The last piece of a 120 kg industrial robot: users bolt grippers to its front, and a reducer turns it from behind.
- Front face to ISO 9409-1-125-6-M10: 125 mm circle, six M10, a 10 mm dowel hole and an 80 mm centring recess.
- Reducer output: 124 mm across, twelve M8 threads on a 102 mm circle, and an 8 mm locating hole 51 mm from the axis, opposite the tool's dowel hole. The reducer's case ends 4 mm behind the output's face.
- The front face may stand at most 22 mm ahead of the output, as every millimetre adds wrist torque.
- A 6 mm gauge pin must find the zero angle on the rim, 90° clockwise from the tool's dowel, seen from the front.
- Peak torque 1,400 Nm. Tools are changed often.
- 450 a year.

Frequent tool changes wear threads, so I make the flange of 42CrMo4 rather than aluminium, turned and then drilled.

The front pattern is the standard's. At the back, a rim reaches 3 mm over the 124 mm output and centres the flange, 1 mm clear of the reducer's case.

The twelve M8 heads must lie below the tool face. Counterbores 9 mm deep and 10 mm of metal under the heads make a thickness of 19 mm. The M10 threads stand 15° away from the M8 screws, which leaves 6 mm of wall between them. They run right through, and the output's face lies behind part of each: a tool screw that goes in more than 19 mm jams on it and leaves the tool loose. The holes themselves don't show this, so I have "M10, max. 18 mm deep" laser-engraved on the rim, opposite the gauge hole, where it can still be read with a tool on. That leaves 1 mm before the output. The robot's manual must give the same limit.

Friction carries the torque: 12 × 29 kN × 0.1 × 51 mm = 1,770 Nm, against a peak of 1,400. This takes screws of class 12.9; those of class 8.8 give about 17 kN each, hold only 1,040 Nm and would slip. The 8 mm pin only sets the angle. A reamed 6 mm hole in the rim takes the gauge pin.

CAD program (build123d, mm):

```python
"""Tool flange."""

from collections import namedtuple
from functools import cache
from math import cos, radians, sin
from build123d import *

Holes = namedtuple("Holes", "name at spots d depth kind sink pitch", defaults=("drill", None, None))
Seat = namedtuple("Seat", "name at d depth cored above lead length wide", defaults=(0, 0, 0, 0, 0))
WAYS = {"+X": (1, 0, 0), "-X": (-1, 0, 0), "+Y": (0, 1, 0), "-Y": (0, -1, 0), "+Z": (0, 0, 1), "-Z": (0, 0, -1)}
FLIP = Rot(180, 0, 0)
CENTRE = [(0, 0)]


def facing(way, at, turn=0):
    """A frame at a point, whose z looks along way."""
    return Plane(at, WAYS["+Y" if "X" in way else "+X"], WAYS[way]).location * Rot(0, 0, turn)


def up(z):
    return Pos(0, 0, z)


def polar(radius, angle, centre=(0, 0)):
    return (centre[0] + radius * cos(radians(angle)), centre[1] + radius * sin(radians(angle)))


def bolt_circle(count, d, first=0):
    return [polar(d / 2, first + 360 * k / count) for k in range(count)]


TOOL_FACE = 285
PITCH = {3: 0.5, 4: 0.7, 5: 0.8, 6: 1, 8: 1.25, 10: 1.5, 12: 1.75, 16: 2, 18: 2.5, 20: 2.5, 24: 3}
DOWEL = 8
DOWEL_LONG = 16


def dowel_seat(at, spots, depth=10):
    """The hole that a dowel is pressed into; the frame lies on the pilot's axis."""
    return Holes("dowel seat", at, spots, DOWEL, depth, "ream")


def gauge_hole(at, depth=8):
    """One of a pair across the joint. The gauge enters both only at the zero angle."""
    return Holes("gauge hole", at, CENTRE, 6, depth, "ream")


def jig_gauge_hole(at, depth=8):
    return gauge_hole(at, depth)._replace(kind="ream to the floor")


Reducer = namedtuple("Reducer", "ratio pilot spigot flange_d flange body_d body bolts screw output_d face output_bolts output_screw input_d bore key dowels")
TWIST_REDUCER = Reducer(47, 140, 35, 180, 24, 150, 44, bolt_circle(16, 166, 11.25), 6, 124, 48, bolt_circle(12, 102, 15), 8, 40, 17, 5, [(-51, 0)])


def dowels_from_below(spots, z=0):
    return dowel_seat(up(z) * FLIP, [(x, -y) for x, y in spots], DOWEL_LONG / 2 + 0.5)


TOOL_THICK = TOOL_FACE - 218 - TWIST_REDUCER.face
TOOL_FLANGE = [(0, 0), (TWIST_REDUCER.output_d, 0), (TWIST_REDUCER.output_d, -3, -0.5), (160, -3, -1), (160, TOOL_THICK, -1), (80, TOOL_THICK, -1),
               (80, TOOL_THICK - 8), (0, TOOL_THICK - 8)]  # ISO 9409-1-125-6-M10
# Laser-engraved on the rim, opposite the gauge hole: "M10, max. 18 mm deep". A longer tool screw jams on the reducer's output.
TOOL_FLANGE_FEATURES = [Holes("tool screws", up(TOOL_THICK), bolt_circle(6, 125, 30), 10, TOOL_THICK + 3, "tap through"),
                        Holes("tool dowel", up(TOOL_THICK), [(62.5, 0)], 10, 11, "ream"),
                        Holes("output screws", up(TOOL_THICK), TWIST_REDUCER.output_bolts, 9, TOOL_THICK, sink=(15, 9)), dowels_from_below(TWIST_REDUCER.dowels)]
TOOL_FLANGE_GAUGE = jig_gauge_hole(facing("-Y", (0, -80, 8)), 6)


def outline(corners, plane=Plane.XY):
    """A polygon with rounded or chamfered corners."""
    with BuildSketch(plane) as sketch:
        Polygon(*[corner[:2] for corner in corners], align=None)
        for u, v, size in [corner for corner in corners if len(corner) == 3]:
            vertex = sketch.vertices().sort_by_distance((u, v, 0))[0]
            if size > 0:
                fillet(vertex, size)
            else:
                chamfer(vertex, -size)
    return sketch.sketch


def half_section(profile):
    return outline([(d / 2, *rest) for d, *rest in profile], Plane.XZ)


def turned(profile):
    with BuildPart() as body:
        revolve(half_section(profile), Axis.Z)
    return body.part


def machine(*features):
    """Cuts seats and holes into the part that is being built."""
    cutters = [seat.at * seat_cutter(seat) for seat in features if isinstance(seat, Seat)]
    for holes in [holes for holes in features if isinstance(holes, Holes)]:
        cutters += [holes.at * Pos(*spot) for spot in holes.spots] * hole_cutter(holes)
    add(cutters, mode=Mode.SUBTRACT)


def seat_cutter(seat):
    if seat.length:
        with BuildPart() as cutter:
            with BuildSketch(Plane.XY.offset(-seat.depth)):
                if seat.wide:
                    RectangleRounded(seat.length + seat.d, seat.wide + seat.d, seat.d / 2)
                else:
                    SlotCenterToCenter(seat.length, seat.d)
            extrude(amount=seat.depth + seat.above)
        return cutter.part
    mouth = [(seat.d, -seat.lead), (seat.d + 2 * seat.lead, 0)] if seat.lead else [(seat.d, seat.above)]
    return turned([(0, -seat.depth), (seat.d, -seat.depth), *mouth, (0, seat.above)])


def thread_pitch(holes):
    return holes.pitch or PITCH.get(holes.d, 0)


def core_depth(holes):
    """How deep the drill goes ahead of a tap or reamer."""
    return holes.depth + {"tap": 3 * thread_pitch(holes), "ream": 2}.get(holes.kind, 0)


def core_size(holes):
    return round(holes.d - thread_pitch(holes), 1) if "tap" in holes.kind else holes.d - 0.2 * ("ream" in holes.kind)


def hole_cutter(holes):
    tip = [(core_size(holes), -core_depth(holes)), (core_size(holes), -holes.depth)] if holes.kind in ("tap", "ream") else []
    mouth = [(holes.d, -holes.sink[1]), (holes.sink[0], -holes.sink[1]), (holes.sink[0], 0)] if holes.sink else [(holes.d, 0)]
    return turned([(0, -core_depth(holes)), *tip, (holes.d, -holes.depth), *mouth, (0, 0)])


def turned_and_drilled(profile, *features):
    with BuildPart() as piece:
        revolve(half_section(profile), Axis.Z)
        machine(*features)
    return piece.part


@cache
def make_tool_flange():
    return turned_and_drilled(TOOL_FLANGE, *TOOL_FLANGE_FEATURES, TOOL_FLANGE_GAUGE)


result = make_tool_flange()
```
